The spindle turns a wafer chuck endlessly at up to 167 rpm and brings it vacuum, 80 kPa below atmosphere. Heights count down from its upper end.

- Chuck: sits on the upper end, centred by a 20 mm socket 8 mm deep, held by two M2.5 screws on an 11 mm circle, sealed by an O-ring 16 x 1.5 mm.
- Bearings: two 6801 (12 x 21 x 5 mm, inner ring 14.9 mm outside), upper face of the upper one at 14 mm, underside of the lower one at 61 mm. A loose sleeve parts their inner rings; an M12 x 1 locknut, 6 mm high, clamps them from below.
- Belt pulley: 10 mm bore, from 84 to 99 mm, set screw at 95 mm. Peak torque 1.8 N m.
- Rotary union: M5 stud, 4 mm long, screwed in from below, gasket at 100 mm.

Bearings, sleeve, nut and pulley go on from below. Clean air, isopropanol. 300 a year.

Bearings, sleeve, nut and pulley all go on from below, so the diameters step down from the head: 20, 12 and 10 mm over 100 mm of length. I turn it from 304, which needs no coating in the vacuum path, grind the 12 mm journal and passivate.

Under the head a collar of 14.5 mm, 1 mm high, bears on the inner ring alone. The thread's relief reaches 0.5 mm into the lower bearing's bore, so the nut always meets the ring.

The head is 19.96 mm for the chuck's socket. Its end has a 16 mm spigot with a step 1.15 mm deep, which squeezes the O-ring by 23%. The chuck's threads are blind, so they can't leak.

The passage is drilled from both ends, 4.5 mm from above and 4.2 mm, the M5 core size, from below. Each hole is about 12 diameters deep instead of 24.

A 0.5 mm flat takes the pulley's set screw.

CAD program (FreeCAD, mm):

```python
"""Spindle. Hollow from the rotary union in its tail to its head, where the O-ring lies round a spigot. Origin on the axis, 58 below the upper end; z points up"""

import math
import FreeCAD as App
import Part
from FreeCAD import Vector

UP = Vector(0, 0, 1)
DOWN = Vector(0, 0, -1)


def circle_of(d, count, start=0, u=0, v=0):
    turns = [math.radians(start + 360 * k / count) for k in range(count)]
    return [(u + d / 2 * math.cos(t), v + d / 2 * math.sin(t)) for t in turns]


def on_z(z, points):
    return [Vector(x, y, z) for x, y in points]


PITCH = {2: 0.4, 2.5: 0.45, 3: 0.5, 4: 0.7, 5: 0.8}
SQUEEZED = {1: 0.75, 1.5: 1.15}  # an O-ring's cord, and the depth of its gland
BEARING = {6801: (12, 14.9, 21, 5), 696: (6, 8.9, 15, 5)}  # bore, inner ring, outside, width
CHUCK_SCREW_ANGLE = 55
CHUCK_SCREWS = circle_of(11, 2, CHUCK_SCREW_ANGLE)
FLAT = 0.5
HOUSING_Z = 134
BEARING_Z = (-3, 39)  # undersides of the two bearings, from the origin
HEAD_D, HEAD_TOP, SPINDLE_BORE, SPINDLE_BORE_END, SPINDLE_TIP = 20, 192, 4.5, 6, -42
SPINDLE_THREAD, SPINDLE_RELIEF, SPINDLE_TAIL, SPINDLE_FLAT = (-10, -4), 1.5, 10, 9
SPINDLE_NUT = (12, 1, 6)
SPINDLE_COLLAR = 14.5
CHUCK_RING = (16, 1.5)  # O-ring: bore, cord
STUD_L = 4
PORT_TAPPED = STUD_L + 1.2


def bore(shape, points, along, d, depth):
    """Through holes, or flat-bottomed ones."""
    for p in points:
        shape = shape.cut(Part.makeCylinder(d / 2, depth, p, along))
    return shape


def drill(shape, points, along, d, depth):
    """Blind holes that end in the drill's point."""
    shape = bore(shape, points, along, d, depth)
    for p in points:
        shape = shape.cut(Part.makeCone(d / 2, 0, 0.3 * d, p + along * depth, along))
    return shape


def tap(shape, points, along, d, depth):
    """Blind tapped holes: the core hole runs three pitches past the thread."""
    shape = drill(shape, points, along, d - PITCH[d], depth + 3 * PITCH[d])
    return bore(shape, points, along, d, depth)


def turned(profile):
    """Revolves a closed profile of (diameter, z) about the z axis."""
    points = [Vector(d / 2, 0, z) for d, z in profile]
    face = Part.Face(Part.makePolygon(points + points[:1]))
    return face.revolve(Vector(0, 0, 0), UP, 360)


journal, width = BEARING[6801][0], BEARING[6801][3]
top, shoulder, (start, end), tip = HEAD_TOP - HOUSING_Z, BEARING_Z[1] + width, SPINDLE_THREAD, SPINDLE_TIP
root, pilot, gland = journal - 1.5 * SPINDLE_NUT[1], HEAD_D - 0.04, top - SQUEEZED[CHUCK_RING[1]]

spindle = turned([
    (0, tip), (SPINDLE_TAIL - 1, tip), (SPINDLE_TAIL, tip + 0.5), (SPINDLE_TAIL, start - 0.25), (journal, start + 0.75),
    (journal, end), (root, end), (root, end + SPINDLE_RELIEF), (journal, end + SPINDLE_RELIEF), (journal, shoulder),
    (SPINDLE_COLLAR, shoulder), (SPINDLE_COLLAR, shoulder + 1), (pilot, shoulder + 1), (pilot, gland - 0.5), (pilot - 0.5, gland),
    (CHUCK_RING[0], gland), (CHUCK_RING[0], top), (0, top)])
spindle = drill(spindle, [Vector(0, 0, top)], DOWN, SPINDLE_BORE, top - SPINDLE_BORE_END)
spindle = bore(spindle, [Vector(0, 0, tip)], UP, 5 - PITCH[5], SPINDLE_BORE_END - tip)
spindle = bore(spindle, [Vector(0, 0, tip)], UP, 5, PORT_TAPPED)
spindle = tap(spindle, on_z(top, CHUCK_SCREWS), DOWN, 2.5, 6)
spindle = spindle.cut(Part.makeBox(SPINDLE_TAIL / 2 + FLAT, SPINDLE_TAIL, SPINDLE_FLAT,
                                   Vector(-SPINDLE_TAIL, -SPINDLE_TAIL / 2, tip)))

result = spindle
Part.show(result)
```
